- A fairing for the right flank of a model spider, seen from the front. It should bridge the gap between the body's wall and a bracket outboard of it, as an arched, slightly tapering blade that runs some 70 mm forward.
- Datum: the axis of one fore-and-aft friction pin, at the bracket's front face. The pin has a 4.98 mm shank and reaches 7.9 mm forward. Its beads must spring out at the end.
- Body wall: an upright face 36.1 mm inboard of the datum. It runs 60 mm forward, from 16 mm below the datum to 25 mm or more above it, falling to about 20 mm over the last 10 mm at the front.
- The fairing bears only its own weight and handling, and must not hang down at the wall.
- One a year, for indoor use.

A free-formed blade needed once is a case for resin printing. It is lofted through three arcs and 2 mm thick, stiff enough to be handled.

The only fixing is at the outer rear corner. There a boss, 7.6 mm across and 7.6 mm long, merges into the blade and has a 4.9 mm hole, recessed at both ends for the pin's collar and beads. One pin alone would let the blade turn. Its weight lies inboard of the pin, though, so the inner edge tends to sink. That edge stands above the pin, so as it sinks it also moves toward the wall. It starts 0.6 mm away and leans on the wall after about 2°. Against being lifted, only the pin's friction holds it.

A groove 8 mm long and 0.8 mm deep marks the face.

The part in build123d (millimetres):

```python
"""Wing right, built in place on the body: x points outboard, -y forward and z up.
The brief's datum lies at (80, 4.1, 20), and the wall's face at x = 43.9."""

import functools
from collections import namedtuple
from build123d import *

PITCH = 8
BEAM_W, BEAM_T = 7.4, 7.8
GAP = 0.1  # each piece stays this far inside its module
HOLE = 4.9
RECESS, RECESS_DEPTH, LEAD_IN = 5.8, 0.7, 0.3  # the recess has a sloping floor, which leads a pin in
CATCH = 3.0  # from the middle of a side hole to the wall behind which a pin's beads spring out
AXLE = 4.8
AXLE_ARM = 1.8
AXLE_GRIP, CROSS_FLARE = 0.08, 0.3
CROSS_GRIP = {"cross": AXLE_GRIP, "gear cross": AXLE_GRIP, "light cross": 0.05}  # thin rings bear less
MARK_DEPTH = 0.4
X, Y, Z = Vector(1, 0, 0), Vector(0, 1, 0), Vector(0, 0, 1)
Bore = namedtuple("Bore", "kind plane")


def hole(kind, x, y, z=0, mouth=Z, across=None):
    across = across or (X if abs(mouth.Z) > 0.9 else Z)
    return Bore(kind, Plane((x * PITCH, y * PITCH, z * PITCH), x_dir=across, z_dir=mouth))


def cross_section(grow):
    with BuildSketch() as section:
        Rectangle(2 * AXLE, AXLE_ARM + grow)
        Rectangle(AXLE_ARM + grow, 2 * AXLE)
        Circle((AXLE + grow) / 2, mode=Mode.INTERSECT)
    return section.sketch


@functools.cache
def hole_shape(kind):
    floor = BEAM_T / 2 - RECESS_DEPTH
    mouth = [(HOLE / 2, floor - LEAD_IN), (RECESS / 2, floor), (RECESS / 2, PITCH / 2), (0, PITCH / 2)]
    far_end = {"pin": [(r, -z) for r, z in mouth[::-1]], "side": [(0, -CATCH - GAP), (HOLE / 2, -CATCH - GAP)]}
    with BuildPart() as tool:
        if kind in far_end:
            with BuildSketch(Plane.XZ):
                Polygon(*far_end[kind], *mouth, align=None)
            revolve(axis=Axis.Z)
        elif kind == "socket":
            extrude(cross_section(-AXLE_GRIP).moved(Pos(0, 0, -PITCH / 2)), amount=PITCH)
        else:
            extrude(cross_section(-CROSS_GRIP[kind]), amount=PITCH / 2, both=True)
        for side in (-1, 1) if kind == "gear cross" else ():
            throat, mouth = cross_section(-2 * GAP), cross_section(2 * CROSS_FLARE)
            loft([throat.moved(Pos(0, 0, side * (PITCH / 2 - 2 * CROSS_FLARE))).face(), mouth.moved(Pos(0, 0, side * PITCH / 2)).face()], ruled=True)
    return tool.part.solid()


def bores(holes):
    return [hole_shape(h.kind).moved(h.plane.location) for h in holes]


BLADE_T = 2
VENT = (8, 2)
WING_STATIONS = [(-68, (44.2, 33.5), (60, 35.5), (76, 35)), (-28, (44.2, 40.5), (64, 41.5), (82, 33)), (3.9, (44.2, 37), (65, 35), (82, 22))]
WING_OUTLINE = [(44.5, 3.9), (44.5, -58), (60, -61), (72.5, -67), (76, -18), (83, -8), (83, 3.9)]
WING_HOLES, WING_VENT = [hole("pin", 10, 0, 2.5, mouth=Y)], (73, -14)


def blade(stations, thickness=BLADE_T):
    """A sheet lofted through the stations, thickened downward, with a round outer edge."""
    with BuildPart() as part:
        for y, *points in stations:
            face = [Vector(p) for p in points]
            back = [p + (b - a).normalized().cross(Z) * thickness for a, p, b in zip([face[0], *face], face, [*face[1:], face[-1]])]
            with BuildSketch(Plane.XZ.offset(-y)):
                with BuildLine():
                    for side in (face, back):
                        for k in range(0, len(side) - 1, 2):
                            ThreePointArc(*side[k:k + 3])
                    Line(face[0], back[0])
                    SagittaArc(face[-1], back[-1], thickness / 3)
                make_face()
        loft()
    return part.part


def beneath(stations, drop):
    """All that lies more than drop under a blade's face, down to z = 0."""
    with BuildPart() as part:
        for y, *points in stations:
            face = [Vector(p) - Y * drop for p in points]
            with BuildSketch(Plane.XZ.offset(-y)):
                with BuildLine():
                    for k in range(0, len(face) - 1, 2):
                        ThreePointArc(*face[k:k + 3])
                    Polyline(face[-1], (face[-1].X, 0), (face[0].X, 0), face[0])
                make_face()
        loft()
    return part.part


def vents(stations, places, angle):
    """Short grooves in a blade's face."""
    floor = beneath(stations, 2 * MARK_DEPTH)
    with BuildPart() as part:
        with BuildSketch(Plane.XY.offset(PITCH)):
            with Locations(*places):
                SlotOverall(*VENT, rotation=angle)
        extrude(amount=10 * PITCH)
        add(floor, mode=Mode.SUBTRACT)
    return part.part


sheet, cuts = blade(WING_STATIONS), [*bores(WING_HOLES), vents(WING_STATIONS, [WING_VENT], 80)]
with BuildPart() as part:
    add(sheet)
    with BuildSketch():
        Polygon(*WING_OUTLINE, align=None)
    extrude(amount=8 * PITCH, dir=Z, mode=Mode.INTERSECT)
    with Locations(WING_HOLES[0].plane):
        Cylinder(BEAM_W / 2 + GAP, BEAM_T - 2 * GAP)
    add(cuts, mode=Mode.SUBTRACT)

result = part.part
```
